Keeps a toothed belt from walking off a motor pulley, one at each end of the teeth.
- Pulley: aluminium, 33.6 mm over its teeth, toothed length 10.5 mm. A plain stub of 28 mm diameter stands 1.45 mm out of each end.
- Belt: 9 mm wide, its back 1.2 mm above the teeth. It only brushes the flange.
- Beyond the teeth there are 2.6 mm to a motor plate at one end and 2.9 mm to a brake at the other.
- The belt is endless and is flexed over one flange when it is fitted.
- Speed up to 4,650 rpm; 8,000 pieces a year.

The belt hardly loads it, so a flat ring is enough, and at 8,000 a year it is stamped from 5052-H32 sheet.

The bore is 28.1 mm and slips over the 28 mm stub. At 1 mm thick it leaves 0.45 mm of the stub standing proud, which is upset over the ring to hold it. Even then it stays clear of the motor plate and the brake.

The outside is 39 mm. That stands 2.7 mm above the teeth and 1.5 mm above the belt's back, so the belt can't climb over at work, yet can be flexed over by hand. Both faces are flat, so the ring fits either end either way round. It is tumbled, as a stamped burr would cut the belt's edge.

The model, in build123d:

```python
"""Large pulley flange."""

import functools
import math
from build123d import *

def polygon(points, plane=Plane.XY):
    return Face(Wire.make_polygon([plane.from_local_coords(p) for p in points]))


def turned(outside, inside=()):
    """The half section of a round piece, from its (diameter, z) corners, both lists rising in z."""
    inside = inside or [(0, outside[0][1]), (0, outside[-1][1])]
    return polygon([(d / 2, z) for d, z in [*outside, *inside[::-1]]], Plane.XZ)


def step(d, z0, z1, low=0.0, high=0.0):
    """One diameter of such a list, its ends chamfered; negative chamfers open a bore."""
    return [(d - 2 * low, z0)] * bool(low) + [(d, z0 + abs(low)), (d, z1 - abs(high))] + [(d - 2 * high, z1)] * bool(high)


BELT_PITCH = 3
CORD_OVER_RIM = 0.38
TEETH = {"J3 motor": 36, "screw nut": 40, "J4 motor": 20, "counter wheel": 45, "counter pinion": 18, "spline nut": 60}
RIM_THICK = 1
RIM_OVER = 2.5
RIM_SEAT = {"J3 motor": 28, "J4 motor": 15.5}


def pitch_r(wheel):
    return TEETH[wheel] * BELT_PITCH / (2 * math.pi)


def tip_d(wheel):
    return round(2 * (pitch_r(wheel) - CORD_OVER_RIM), 2)


@functools.cache
def make_ring(bore, d, wide, edge=0.3):
    with BuildPart() as part:
        revolve(turned(step(d, 0, wide, edge, edge), step(bore, 0, wide)), Axis.Z)
    return part.part


def rim_size(wheel):
    return RIM_SEAT[wheel] + 0.1, round(tip_d(wheel) + 2 * RIM_OVER)


wheel = "J3 motor"

result = make_ring(*rim_size(wheel), RIM_THICK, 0)
```
